In an overload a bimetal strip rises and must lift a latch post, yet the post must be free to rise without the strip. Heights are from the cold strip's middle, depths from the rear of two guide walls 4.1 mm apart, levels from the case floor. The strip is 0.6 mm thick, ends at depth 3.9 and spans levels 5.2 to 10.2. The 2.6 mm post reaches down to level 0.4; its axis stands at height -23.5, depth 4.3 with the breaker on, and at -19.7, depth 3.6 when off, and may rise 1.7 mm more in a trip. From on, it must be lifted 0.9 mm once the strip has risen about 0.85 mm. Levers pass at level 2.7 around the post. A ledge at height -26.6 carries the part, the front guide wall reaches down only to height -11.2, and the case has a stop 5.3 mm above the strip. The force stays under 3 N, at up to 115 °C. 900,000 a year.

Lifting in one direction only suggests a window around the post instead of a hook. The slide is a flat frame 2.3 mm thick that passes under the levers. Its window is 4.4 × 9.8 mm, so the post can run from on to off and beyond without touching the top edge. Only the lower edge lifts it, after 0.45 mm.

A stem 3.9 mm wide runs between the guides with 0.2 mm of play. The wider frame stays below the front guide and meets it after 3.0 mm of rise, 0.2 mm before the case's stop; a trip takes 1.35 mm. At its top a 6.5 mm high block has a 1.8 mm slot for the strip, with 0.4 mm free above it. The two gaps add up to the 0.85 mm of free travel.

PBT-GF30 V0 insulates and stays stiff at 115 °C. The upper prong is 1.4 mm thick; 3 N at its tip gives about 11 MPa. It is moulded with the parting at the frame's face.

The model, in build123d:

```python
"""Trip slide.

X runs with the depth and is 31.6 at the rear guide's inner face. Y runs with the height
and is 68.7 at the cold strip's middle. Z runs with the level and is 0 at level 2.4.
"""

from contextlib import contextmanager
from build123d import *

DRAFT = 0.6
SLIDE_FORK = (67.6, 69.4)
SLIDE_END = 70.8


@contextmanager
def layer(start, end, mode=Mode.ADD, plane=Plane.XY, drafted=True):
    """Extrudes the sketch of its block from start to end. Moulded walls over 3 mm get draft."""
    with BuildSketch(plane.offset(start), mode=Mode.PRIVATE) as sketch:
        yield
    solids = [Solid.extrude(face, plane.z_dir * (end - start)) for face in sketch.sketch.faces()]
    if drafted and abs(end - start) > 3:
        lean = DRAFT if end > start else -DRAFT
        solids = [s.draft(s.faces().filter_by(plane, reverse=True), plane.offset(start), lean) for s in solids]
    add(solids, mode=mode)


def cut(start, end, **how):
    return layer(start, end, Mode.SUBTRACT, **how)


def outline(*points, mode=Mode.ADD):
    face = Face(Wire.make_polygon(points))
    add(face if face.normal_at().Z > 0 else -face, mode=mode)


def rects(*boxes, mode=Mode.ADD):
    for x0, y0, x1, y1 in boxes:
        outline((x0, y0), (x1, y0), (x1, y1), (x0, y1), mode=mode)


# Its fork follows the bimetal; its window drags the latch one way only
with BuildPart() as part:
    with layer(0, -2.3):
        rects((31.7, 42.1, 38.7, 54.5), (31.7, 54, 35.6, SLIDE_END))
        rects((33.1, 43.4, 37.5, 53.2), mode=Mode.SUBTRACT)
    with layer(0, 6.5):
        rects((32.5, 66.5, 35.6, SLIDE_END))
    with cut(6.5, 2.65):
        rects((32, SLIDE_FORK[0], 36, SLIDE_FORK[1]))

result = part.part
```
